A 17 inch screen, 2.7 kg, forms the face of an upright mobile robot. Its carrier spans two frame posts. Take as datum the plane of the posts' front faces, at the screen's centre.
- The posts are 30 mm slotted profiles, centred 195 mm to either side. Their 6 mm slots take M5 nuts.
- The screen's back lies 29 mm ahead of the posts' faces. It has VESA 100 holes: M4, on a square of 100 mm.
- Its plugs come out in the middle of the back, within 50 × 40 mm.
- The screen's height must be adjustable to its window at assembly.
- The robot brakes gently and rolls over small sills.
- One in each robot, 100 robots a year.

The gap of 29 mm between posts and screen asks for either spacers or a shaped carrier. Four loose spacers make the screen awkward to hang. A sheet folded to a shallow hat does the job in one piece: its crown meets the screen's back, and its two brims lie on the posts.

Aluminium of 2 mm is enough. The screen's 26 N acts about 46 mm ahead of the posts, 1.2 N m in all, and the four post screws stand 90 mm apart in height. The bracket is 130 mm tall, which puts each row of the 100 mm hole square 15 mm in from an edge.

Round holes suffice at the posts, because the nuts slide in the slots and so set the height. A 60 × 50 mm opening in the crown lets the plugs through between the four screen screws. It is laser-cut with four bends, and needs no coating behind the face.

CAD program (CadQuery, mm):

```python
"""Display bracket.

The origin is on the floor under the middle of the robot's axle, and the robot faces -y.
The posts' front faces lie at y = -190, and the screen's centre at x = 0, z = 1192.
"""

import cadquery as cq

SCREEN_Y = -254
SCREEN_Z = 1192
PROFILE = 30
FRAME_X, FRAME_Y = 195, (-175, 228)
CLEAR = {4: 4.5, 5: 5.5}

DISPLAY_BACK = SCREEN_Y + 35


def make_display_bracket():
    y, back = FRAME_Y[0] - PROFILE / 2, DISPLAY_BACK + 2
    t, height = 2, 130
    bottom, top = SCREEN_Z - height / 2, SCREEN_Z + height / 2

    inner_bends = cq.selectors.BoxSelector((-130, back - 1, bottom), (130, y - 1, top))
    front_bends = cq.selectors.BoxSelector((-130, y - 1, bottom), (130, y + 1, top))
    back_bends = cq.selectors.BoxSelector((-130, back - t - 1, bottom), (130, back - 1, top))

    bracket = (
        cq.Workplane("XY", origin=(0, 0, bottom))
        .polyline([
            (208, y), (120, y), (120, back), (-120, back), (-120, y), (-208, y),
            (-208, y - t), (-120 - t, y - t), (-120 - t, back - t),
            (120 + t, back - t), (120 + t, y - t), (208, y - t),
        ])
        .close()
        .extrude(height)
        .edges("|Z").edges(inner_bends).fillet(t)
        .edges("|Z").edges(front_bends + back_bends).fillet(2 * t)
    )

    screws = (
        cq.Workplane("XZ", origin=(0, y + 10, SCREEN_Z))
        .rarray(100, 100, 2, 2)  # VESA 100
        .circle(CLEAR[4] / 2)
        .extrude(50)
    )
    frame_screws = (
        cq.Workplane("XZ", origin=(0, y + 10, SCREEN_Z))
        .rarray(2 * FRAME_X, 90, 2, 2)
        .circle(CLEAR[5] / 2)
        .extrude(50)
    )
    # the screen's plugs
    window = cq.Workplane("XY", origin=(0, back, SCREEN_Z)).box(60, 10, 50).edges("|Y").fillet(8)

    return bracket.cut(screws).cut(frame_screws).cut(window)


result = make_display_bracket()
```
